Design the piece that joins a robot fingertip to its joint shaft and also serves as its torque sensor. With the joint's axis as datum, the hollow fingertip cap starts 8.3 mm ahead. It has a 14.6 mm bore 10 mm deep, and M2 side screws at 10.5 and 14.5 mm, left and right. The 4 mm hollow shaft is a press fit; a 2 mm eye in its wall, 0.9 mm left of the middle, faces ahead.

On the left a gear's face is 3.3 mm from the middle, with a flat 2.6 mm ahead of the axis and 0.9 deep to key into; on the right a spacer starts at 2.33. Strain gauges, 2.6 x 3.8 mm, need flat faces above and below, 5 mm ahead of the axis, and their 0.6 mm lead must reach the shaft's bore. Torque is 0.07 N m rated and 0.21 peak; a knock gives 55 N sideways, 45 mm ahead. Yearly need: 30.

Sensor and strength meet in the neck, 4.4 mm thick and 6.4 mm wide. Rated torque, from a load at the fingertip, bends it under the gauges to 3.0 MPa, about 42 millionths of strain in aluminium, which a full bridge with an amplifier can read. The sideways knock gives about 76 MPa in the neck, and 99 just behind the key's step, where the piece is only 5.6 mm wide. The press fit, 0.02 mm tight, stretches the ring to about 245 MPa and presses on its bore with about 109. Together they load the metal like 315 in plain tension, past the yield of 6061, about 275, so I use 7075, which yields at about 500.

The neck runs from a 6.4 mm ring round the shaft into a bar 8 mm thick, with 1.6 mm fillets at both ends. The bar's round ends fit the cap's bore, and two arms reach 17.5 mm ahead to take the farther pair of M2 threads.

The ring is bored 3.97 mm for a press fit without play. A step 0.8 mm deep on its left face keys into the gear's flat. The lead enters by a 2 mm well and a 1.2 mm hole down the middle of the neck, which leaves 1.6 mm of metal under each gauge. The piece is turned first, then milled from three sides.

CAD program (FreeCAD, mm):

```python
"""Tip fork. The origin lies on the joint's axis, which is X, with the gear at -X; Z points ahead and Y up. Left is -X, as seen from the fingertip."""

import math
import FreeCAD as App
import Part
from FreeCAD import Vector

PITCH_OF = {1.6: 0.35, 2: 0.4, 2.5: 0.45, 3: 0.5, 4: 0.7, 5: 0.8}
LEAD_IN = 0.3
SLIP, TIGHT = 0.02, 0.02  # comes off a pilot; comes off the hole of a pressed dowel or shaft
SLIDE = 0.01  # play of a bearing ring in its seat and on its journal, and of a pinion on its shaft
CAP_BORE = 14.6
NEAR_SCREWS = (10.5, 14.5)
SIDE_TAP = 3
BEARING_W = 2.5
PRELOAD = 0.03  # each bearing stands proud of its ear, and the ears spring apart for 23 N; the spacer is made long and ground to the measured stack
SHAFT_D = 4
JOURNAL = SHAFT_D - SLIDE
PRESS_BORE = JOURNAL - TIGHT  # gear and fork are pressed on, so that they have no play; each fit bears over twice the peak torque
KEY_FLAT = 2.6
KEY_DEPTH = 0.8
SPACER_L = 3.8
LEAD_HOLE = 1.2
LEAD_WELL = (2, 4)
FORK_T, FORK_BASE, NECK_T, NECK_R = 8, 12.3, 4.4, 1.6
ear, toe = 8.6, 3.3
boss_d, start, seat, gap, arms = 6.4, 8.3, CAP_BORE, 9.6, 17.5
stack = ear + PRELOAD - BEARING_W  # to the bearings' inner faces; the shaft's collar reaches from there to the gear's back
boss_end = stack - SPACER_L  # the fork's boss reaches from the gear's toe to the spacer
neck_w = boss_end + toe + KEY_DEPTH
middle = boss_end - neck_w / 2
DOWN = Vector(0, 0, -1)


def on_sides(x, points):
    """The same holes (y, z) in the faces at -x and +x."""
    return [(Vector(s * x, y, z), Vector(-s, 0, 0)) for s in (-1, 1) for y, z in points]


def along_link(r, stations):
    return on_sides(r, [(0, z) for z in stations])


def drill(shape, places, d, depth, mouth=0):
    """Holes, with a 90 degree countersink or lead-in that is mouth across."""
    for point, direction in places:
        shape = shape.cut(Part.makeCylinder(d / 2, depth, point, direction))
        if mouth:
            shape = shape.cut(Part.makeCone(mouth / 2, d / 2, (mouth - d) / 2, point, direction))
    return shape


def core_depth(d, depth):
    return depth + 3 * PITCH_OF[d]


def tap(shape, places, d, depth):
    """Blind threads, each with its tap drill's hole below it."""
    shape = drill(shape, places, d, depth)
    return drill(shape, places, d - PITCH_OF[d], core_depth(d, depth))


def press_bore(shape, place, depth):
    return drill(shape, [place], PRESS_BORE, depth, PRESS_BORE + 2 * LEAD_IN)


def bar_section(d, z):
    """A bar with round ends that fits a bore d."""
    r = d / 2 - SLIP
    y = FORK_T / 2
    x = math.sqrt(r**2 - y**2)
    a, b, c, e = Vector(x, -y, z), Vector(x, y, z), Vector(-x, y, z), Vector(-x, -y, z)
    edges = [
        Part.Arc(a, Vector(r, 0, z), b).toShape(),
        Part.LineSegment(b, c).toShape(),
        Part.Arc(c, Vector(-r, 0, z), e).toShape(),
        Part.LineSegment(e, a).toShape(),
    ]
    return Part.Face(Part.Wire(edges))


def neck_outline(x):
    """Ring boss and gauged neck, seen along the shaft, down to the start of the fork's base."""
    r = boss_d / 2
    side = NECK_T / 2
    yc = side + NECK_R  # centres of the fillets
    low = math.sqrt((r + NECK_R)**2 - yc**2)
    high = start - NECK_R
    half = math.atan2(low, yc) / 2
    k = r / (r + NECK_R)
    diagonal = NECK_R * math.sqrt(0.5)

    def fillets(s):
        top = Vector(x, s * yc, start)
        neck_top = Vector(x, s * side, high)
        neck_low = Vector(x, s * side, low)
        ring = Vector(x, s * yc * k, low * k)
        edges = [
            Part.Arc(top, Vector(x, s * (yc - diagonal), high + diagonal), neck_top).toShape(),
            Part.LineSegment(neck_top, neck_low).toShape(),
            Part.Arc(neck_low,
                     Vector(x, s * (yc - NECK_R * math.cos(half)), low - NECK_R * math.sin(half)),
                     ring).toShape(),
        ]
        return top, ring, edges

    top_r, ring_r, right = fillets(1)
    top_l, ring_l, left = fillets(-1)
    boss = Part.Arc(ring_r, Vector(x, 0, -r), ring_l).toShape()
    end = Part.LineSegment(top_l, top_r).toShape()
    return Part.Face(Part.Wire(right + [boss] + left[::-1] + [end]))


part = bar_section(seat, start).extrude(Vector(0, 0, arms - start))
part = part.cut(Part.makeBox(gap, 2 * FORK_T, arms - FORK_BASE + 1, Vector(-gap / 2, -FORK_T, FORK_BASE)))
neck = neck_outline(boss_end).extrude(Vector(-neck_w, 0, 0))
part = part.fuse(neck).removeSplitter()
part = part.cut(Part.makeBox(KEY_DEPTH, boss_d, boss_d,
                             Vector(-toe - KEY_DEPTH, -boss_d / 2, KEY_FLAT + SLIP - boss_d)))
part = press_bore(part, (Vector(-toe, 0, 0), Vector(1, 0, 0)), neck_w)
well, depth = LEAD_WELL
part = drill(part, [(Vector(middle, 0, FORK_BASE), DOWN)], well, depth)
part = drill(part, [(Vector(middle, 0, FORK_BASE - depth), DOWN)], LEAD_HOLE, FORK_BASE - depth, well)
part = tap(part, along_link(seat / 2, NEAR_SCREWS), 2, SIDE_TAP)

result = part.removeSplitter()
Part.show(result)
```
